- Passes the drive on to a toy car's wheel, turning freely on a fixed 2 mm steel pin.
- Datum: the pin's axis, at the outer face of the plastic beam that holds the pin; x outward.
- Driven by a 10-tooth pinion, axis 15 mm to one side, teeth from x = 0.4 to 3.6.
- Drives a 50-tooth gear, axis 25 mm to the opposite side, teeth from x = 0.4 to 2.2.
- Both mates: module 0.5, 20 degrees, profile shift +0.3.
- A collar on the pin, 4.6 mm across, closes the room at x = 2.6.
- Up to 304 rpm, both ways. With the wheel blocked, up to 7.3 N at each mesh.
- No grease, some carpet fluff.
- Four in each car, 80,000 a year.

Both centre distances lead to the same count: 50 teeth at module 0.5. The profile shift is -0.3 to suit the two mates.

The teeth are 1.8 wide and line up with the driven gear. With a form factor of about 0.3, 7.3 N gives 27 MPa, under half of what acetal yields at. Acetal also runs dry on the steel pin, in a 2.2 bore.

With no grease, rubbing area counts. A boss 7 mm across and 0.2 high on each face keeps the teeth off the beam. The collar is too small to reach them and rubs on the boss alone. That makes the gear 2.2 long in a room of 2.6, so it has 0.2 of play at each end.

Between boss and rim the web is sunk 0.3 on both faces. The moulding gate sits in that recess, where its mark touches nothing.

The part in FreeCAD (millimetres):

```python
"""Idler, its axis along Z, which points toward the beam. z = 0 is the outer boss's face, at x = 2.4 when the play is shared evenly."""

import math
import FreeCAD as App
import Part
from FreeCAD import Vector

DRAFT = 1  # degrees, on moulded walls
LEAD_IN = 0.3  # at both ends of the bore
RUN_D = 2.2
MODULE, PRESSURE_ANGLE, FACE = 0.5, 20, 1.8
SHIFT, BACKLASH = 0.3, 0.1
IDLER_TEETH = 50
THRUST_D, THRUST_H = 7, 0.2  # a boss keeps the teeth off the beam
RECESS, GEAR_RIM = 0.3, 1.5
IDLER_L = FACE + 2 * THRUST_H


def gear_outline(teeth, shift):
    """Involute teeth, the first one on +X; below the base circle the flanks are radial."""
    pitch_r, angle = MODULE * teeth / 2, math.radians(PRESSURE_ANGLE)
    base_r = pitch_r * math.cos(angle)
    root_r, tip_r = pitch_r + MODULE * (shift - 1.25), pitch_r + MODULE * (shift + 1)
    thickness = MODULE * (math.pi / 2 + 2 * shift * math.tan(angle)) - BACKLASH / 2

    def flank(r, tooth, hand):
        roll = math.acos(min(base_r / r, 1))
        half = thickness / (2 * pitch_r) + math.tan(angle) - angle - math.tan(roll) + roll
        return polar(r, tooth * 360 / teeth + hand * math.degrees(half))

    foot_r = max(base_r, root_r)
    radii = (foot_r, (foot_r + tip_r) / 2, tip_r)
    edges = []
    for k in range(teeth):
        if foot_r > root_r:
            edges.append(Part.LineSegment(flank(root_r, k, -1), flank(foot_r, k, -1)).toShape())
        edges.append(Part.Arc(*(flank(r, k, -1) for r in radii)).toShape())
        edges.append(Part.Arc(flank(tip_r, k, -1), polar(tip_r, k * 360 / teeth), flank(tip_r, k, 1)).toShape())
        edges.append(Part.Arc(*(flank(r, k, 1) for r in reversed(radii))).toShape())
        if foot_r > root_r:
            edges.append(Part.LineSegment(flank(foot_r, k, 1), flank(root_r, k, 1)).toShape())
        edges.append(Part.Arc(flank(root_r, k, 1), polar(root_r, (k + 0.5) * 360 / teeth), flank(root_r, k + 1, -1)).toShape())
    return Part.Face(Part.Wire(edges))


def polar(r, degrees):
    return Vector(r * math.cos(math.radians(degrees)), r * math.sin(math.radians(degrees)), 0)


def section(*points):
    """A closed outline through the points, on the XZ plane."""
    corners = [Vector(x, 0, z) for x, z in points]
    return Part.Face(Part.makePolygon(corners + corners[:1]))


def bore_section(d, length):
    """Half section of a bore from z = 0 up, with a lead-in at each open end."""
    r = d / 2
    return section((0, 0), (r + LEAD_IN, 0), (r, LEAD_IN), (r, length - LEAD_IN), (r + LEAD_IN, length), (0, length))


teeth = IDLER_TEETH
shift = -SHIFT
length = IDLER_L
bore = RUN_D
hub_d = THRUST_D

top = THRUST_H + FACE
origin, axis = Vector(0, 0, 0), Vector(0, 0, 1)

gear = gear_outline(teeth, shift).translated(Vector(0, 0, THRUST_H)).extrude(Vector(0, 0, FACE))
rim_r = MODULE * (teeth / 2 + shift - 1.25) - GEAR_RIM
boss_r = THRUST_D / 2
for z, way in ((THRUST_H, RECESS), (top, -RECESS)):
    recess = section((boss_r, z), (rim_r, z), (rim_r - RECESS, z + way), (boss_r + RECESS, z + way))
    gear = gear.cut(recess.revolve(origin, axis, 360))

boss = Part.makeCylinder(THRUST_D / 2, THRUST_H)
hub_h = length - top
hub = Part.makeCone(hub_d / 2, hub_d / 2 - hub_h * math.tan(math.radians(DRAFT)), hub_h, Vector(0, 0, top))
gear = gear.multiFuse([boss, hub]).removeSplitter()
gear = gear.cut(bore_section(bore, length).revolve(origin, axis, 360))

result = gear
Part.show(result)
```
